Water from a hose enters this cylinder body and pushes out a piston that bends one digit of a wearable hand. Measure from the pin at its closed end, a smooth 4.7 mm pin between two arms 8.2 mm apart with 3.7 mm end radii. The piston is 7.2 mm long and runs in a 9.6 mm bore. Its nose rests 9.0 mm from the pin when closed and travels 22.8 mm. The rod's end fitting comes back to 64 mm. A cap with a 12.1 mm skirt closes the open end and snaps on by two windows 3 mm wide. The hose, 3 mm inside, leaves sideways at right angles to the pin. Pressure reaches 4 bar, the user should see the piston move, and 240,000 are made a year.

The piston must be visible, so the barrel is moulded in clear ABS. The cap's skirt sets the outside at 12 mm and the wall at 1.2 mm. At 4 bar that wall carries 0.4 × 4.8 / 1.2 = 1.6 MPa.

The nipple could enter the bore through its side, but it would then reach 11 mm from the axis. I put it in the narrow neck behind the floor instead, 5.6 mm from the pin. A 2.8 mm well leads the water from there into the bore. The tip then reaches only 8.7 mm from the axis. Its barb is 3.8 mm, to grip a 3 mm hose.

The bore runs on to 54.2 mm, though the piston's back stops at 39 mm. The spare length keeps piston and cap apart, so that together they guide the extended rod. Two ramped lugs hold the cap. One slide cores the bore and well, and another the nipple.

The model, in build123d:

```python
"""Slave barrel."""

import math
from functools import cache
from build123d import *

BEAM_T = 7.8
HOLE_D, HOLE_SEAT, RECESS_D, RECESS_H = 4.9, 2.4, 6.2, 0.8
DRAFT, HOLE_DRAFT = 0.6, 1.5
SLOPE, HOLE_SLOPE = (math.tan(math.radians(angle)) for angle in (DRAFT, HOLE_DRAFT))
SLAVE = dict(eye=7.4, outer=12, bore=9.6, start=7.8, floor=9, end=54.2, port=5.6, cap=14.2, head=4.4, neck=3)
LUG_H, LUG_W, LUG_L = 0.45, 2.6, 2  # the cap's skirt stretches by 1.5 % over two ramped lugs, which then stand in its windows
NIPPLE_D, NIPPLE_BARB_D, NIPPLE_BARB_L, NIPPLE_BORE, NIPPLE_L, WELL_D = 3.4, 3.8, 2.2, 1.6, 5, 2.8  # for a hose 3 x 4.3
LOW = (Align.CENTER, Align.CENTER, Align.MIN)


def drafted(outline, height):
    """An outline raised to both sides of the parting, with draft."""
    with BuildPart(mode=Mode.PRIVATE) as slab:
        extrude(outline, height / 2, both=True, taper=DRAFT)
    return slab.part


def rolled(profile):
    """A profile (x, radius) turned about X."""
    with BuildPart(mode=Mode.PRIVATE) as piece:
        with BuildSketch():
            Polygon(*profile, align=None)
        revolve(axis=Axis.X)
    return piece.part


@cache
def pin_hole(length=BEAM_T, beyond=1, slope=HOLE_SLOPE, seat=HOLE_SEAT):
    """The room of a round hole along Z: a straight seat in the middle, draft beyond it, and a recess at each mouth for a pin's collar or lip."""
    land = length / 2 - RECESS_H
    drawn = [(HOLE_D / 2, seat / 2), (HOLE_D / 2 + (land - seat / 2) * slope, land)] if slope and land > seat / 2 else [(HOLE_D / 2, land)]
    half = [*drawn, (RECESS_D / 2 - RECESS_H * slope, land), (RECESS_D / 2 + beyond * slope, length / 2 + beyond), (0, length / 2 + beyond)]
    with BuildPart(mode=Mode.PRIVATE) as room:
        with BuildSketch(Plane.XZ):
            Polygon(*half, *[(r, -z) for r, z in reversed(half) if z], align=None)
        revolve(axis=Axis.Z)
    return room.part


def barrel_room(size):
    """The bore, its lead-in for the seal, and the well that leads to the nipple."""
    r, well = size["bore"] / 2, min(size["floor"], size["port"] - NIPPLE_BORE)
    floor = [(well, 0), (well, WELL_D / 2), (size["floor"], WELL_D / 2)] if size["port"] < size["floor"] else [(size["floor"], 0)]
    return rolled([*floor, (size["floor"], r), (size["end"] - 1, r), (size["end"], r + 0.3), (size["end"], 0)])


def nipple_root(size):
    return size["eye"] / 2 if size["port"] < size["start"] else size["outer"] / 2


def port_room(size):
    with BuildPart(mode=Mode.PRIVATE) as room:
        with Locations(Plane((size["port"], -1, 0), z_dir=(0, -1, 0))):
            Cylinder(NIPPLE_BORE / 2, nipple_root(size) + NIPPLE_L, align=LOW)
    return room.part


size = SLAVE

r, root = size["outer"] / 2, nipple_root(size)
with BuildPart(mode=Mode.PRIVATE) as piece:
    add(rolled([(size["start"] - 0.2, 0), (size["start"], r - 0.5), (size["start"] + 0.5, r), (size["end"], r), (size["end"], 0)]))
    with BuildSketch(mode=Mode.PRIVATE) as lug:
        Circle(size["eye"] / 2)
        Rectangle(size["start"] + 0.5, size["eye"], align=(Align.MIN, Align.CENTER))
    add(drafted(lug.sketch, BEAM_T))
    with Locations(Location((size["port"], 0), -90)):
        tip, barb = root + NIPPLE_L, root + NIPPLE_L - NIPPLE_BARB_L
        add(rolled([(1, 0), (1, NIPPLE_D / 2), (barb, NIPPLE_D / 2), (barb, NIPPLE_BARB_D / 2), (tip, NIPPLE_D / 2 - 0.1), (tip, 0)]))
    with BuildPart():
        catch = size["end"] - LUG_L
        add(rolled([(catch, 0), (catch, r + LUG_H), (catch + 0.5, r + LUG_H), (size["end"], r - 0.05), (size["end"], 0)]))
        Box(3 * size["end"], LUG_W, 2 * size["outer"], mode=Mode.INTERSECT)
    add(pin_hole(), mode=Mode.SUBTRACT)
    add(barrel_room(size), mode=Mode.SUBTRACT)
    add(port_room(size), mode=Mode.SUBTRACT)

result = piece.part
```
